- Carries a row of ten modular devices, eight of 18 mm and two of 36 mm, inside an all-insulated PV combiner box.
- Device feet fit the EN 60715 top-hat section: 35 mm wide, 7.5 mm high, 1 mm lips, 27 mm trough.
- From the middle of its length: devices fill ±108 mm. A seat at each end runs from 108 to 124.6 mm. 4.2 mm screws stand at ±117.5 mm on the centre line.
- Bearers support it from behind at 0 and ±117.5 mm.
- Loads: 100 N pushed in anywhere by a screwdriver, 50 N pulled out when a plug-in unit is drawn. It should give less than 0.5 mm.
- Damp outdoor air can reach it during service. No earth bond is needed.
- 20,000 a year.

The standard settles the section, so I choose length, holes and material. At 248 mm the rail fills both seats with 0.6 mm to spare at each end and leaves 16 mm beyond the devices for the screws.

Steel DC01 at 1 mm gives the lips their standard thickness. A 50 N pull in the middle is held only by the end screws, 235 mm apart. With about 330 mm⁴ at the slots, the rail bows 50 x 235³ / (48 x 210,000 x 330) = 0.2 mm. Pushing in is easier, because the middle bearer helps.

One constant section suits roll forming, with inside bends of 1 mm. The slots, 5.3 x 15 mm at 25 mm pitch, are punched in the flat strip beforehand. The outermost run from 105 to 120 mm, so a 4.2 mm screw at 117.5 mm passes with 0.4 mm left at the slot's end. Zinc plating follows cutting, so that the cut ends are covered too.

The part in build123d (millimetres):

```python
"""Rail."""

from build123d import *

CUT = Mode.SUBTRACT
RAIL_L, RAIL_W, RAIL_H, RAIL_TROUGH = 248, 35, 7.5, 27
RAIL_T = 1
RAIL_SLOT, RAIL_SLOT_PITCH, RAIL_SLOTS = (15, 5.3), 25, 10


def symmetric(half):
    """A line of points, led in by its mirror image."""
    return [(-x, y) for x, y in half[::-1]] + half


def bent_strip(plane, path, thickness, radius, width):
    """Strip bent along a centre line, its width even about the plane."""
    with BuildSketch(plane) as section:
        with BuildLine():
            FilletPolyline(path, radius=radius + thickness / 2)
        trace(line_width=thickness)
    extrude(section.sketch, width / 2, both=True)


RAIL_HALF = [((RAIL_TROUGH - RAIL_T) / 2, RAIL_T / 2), ((RAIL_TROUGH - RAIL_T) / 2, RAIL_H - RAIL_T / 2), (RAIL_W / 2, RAIL_H - RAIL_T / 2)]
RAIL_STRIP = (Plane.YZ, symmetric(RAIL_HALF), RAIL_T, RAIL_T, RAIL_L)

with BuildPart() as rail:
    bent_strip(*RAIL_STRIP)
    with BuildSketch():
        with GridLocations(RAIL_SLOT_PITCH, 0, RAIL_SLOTS, 1):
            SlotOverall(*RAIL_SLOT)
    extrude(amount=RAIL_T, mode=CUT)

result = rail.part
```
